Two roller chains drag slats along the floor of a feed wagon. We want something replaceable between chain and floor, on both sides, for a run of about 1.8 m, in 60 wagons a year.

Take the 3 mm stainless floor's upper face and the wagon's centre line as datums. The chain's centre is 457 mm out, and its side plates, 19.4 mm over both, pass 8.3 mm above the floor. Near the floor the slats' ends sweep out to 442 mm; the body wall is at 490 mm. The floor may be drilled and is reachable from below, once the pans and the tail guard that shut in the chains' return run are unscrewed.

At worst the whole 840 kg of feed bears on the two chains. They creep at 1 m/min, in wet, acidic feed, with no lubricant. A fitter must be able to change the strips inside the wagon.

Slow, wet and unlubricated sliding suits HDPE: it does not rust, feed acids leave it alone, and the strip wears before the chain.

The mean pressure is low. 8,240 N over two chains and 1,780 mm of strip is 2.3 N/mm; on about 7.7 mm of plate width that averages 0.3 MPa. The plates are waisted, though, and bear only under the pins, every 19.05 mm, with 44 N at each. On HDPE of 900 MPa stiffness that line contact peaks at about 16 MPa, still below the yield stress of about 25 MPa.

The section is 25 × 8 mm. Centred under the chain it reaches from 444.5 to 469.5 mm, clear of slats and wall, and its top lies 0.3 mm under the chain, which settles on it. I split each run into two strips of 890 mm, which are easy to handle inside the wagon.

Three M5 countersunk screws hold each strip, 60 mm from both ends and in the middle, so it fits either way round. The countersinks are 12.2 mm wide, which sinks the heads 0.5 mm below the strip's face. Extruded strip is sawn, drilled, countersunk and slotted with standard cutters, with no tooling.

Round holes alone leave no room for heat. HDPE grows about 0.18 mm per metre and kelvin, the stainless floor 0.016, so over 30 K each outer screw is pushed 1.9 mm away from the middle one, and a strip that is held there bows up under the chain. So the outer screws sit in countersunk slots of 5.5 × 11.5 mm along the strip, which give 3 mm either way, and the round hole in the middle keeps the strip in its place. The floor needs only round holes. Below it, washers lie under lock nuts that are only snug, so that the strip can slide. Between the two strips of a run 5 mm stay free, as their ends grow 4.4 mm toward each other.

The model, in CadQuery:

```python
"""Wear strip, drawn on end: z runs along the chain from one end of the strip, and y points up.

The floor's upper face is at y = -4, and x = 0 lies under the chain's centre, 457 mm from the wagon's centre line.
"""

import cadquery as cq

CLEAR = {3: 3.2, 4: 4.5, 5: 5.5, 6: 6.6, 8: 9, 10: 11, 12: 13.5, 16: 17.5}
WEAR = (25, 8, 890)
WEAR_SCREWS = (60, 445, 830)
WEAR_SINK = 12.2
WEAR_FLOAT = 6  # travel in the outer screws' slots, where the strip grows with heat

strip = (
    cq.Workplane("XY")
    .box(*WEAR, centered=(True, True, False))
    .copyWorkplane(cq.Workplane("ZX", origin=(0, WEAR[1] / 2, 0)))
    .pushPoints([(WEAR_SCREWS[1], 0)])
    .cskHole(CLEAR[5], WEAR_SINK, 90)
    .pushPoints([(WEAR_SCREWS[0], 0), (WEAR_SCREWS[2], 0)])
    .slot2D(WEAR_FLOAT + CLEAR[5], CLEAR[5])
    .cutThruAll()
)

for z in (WEAR_SCREWS[0], WEAR_SCREWS[2]):
    sink = (
        cq.Workplane("ZX", origin=(0, WEAR[1] / 2, z))
        .slot2D(WEAR_FLOAT + WEAR_SINK, WEAR_SINK)
        .workplane(offset=-(WEAR_SINK - CLEAR[5]) / 2)  # 90 degree countersink
        .slot2D(WEAR_FLOAT + CLEAR[5], CLEAR[5])
        .loft()
    )
    strip = strip.cut(sink)

result = strip
```
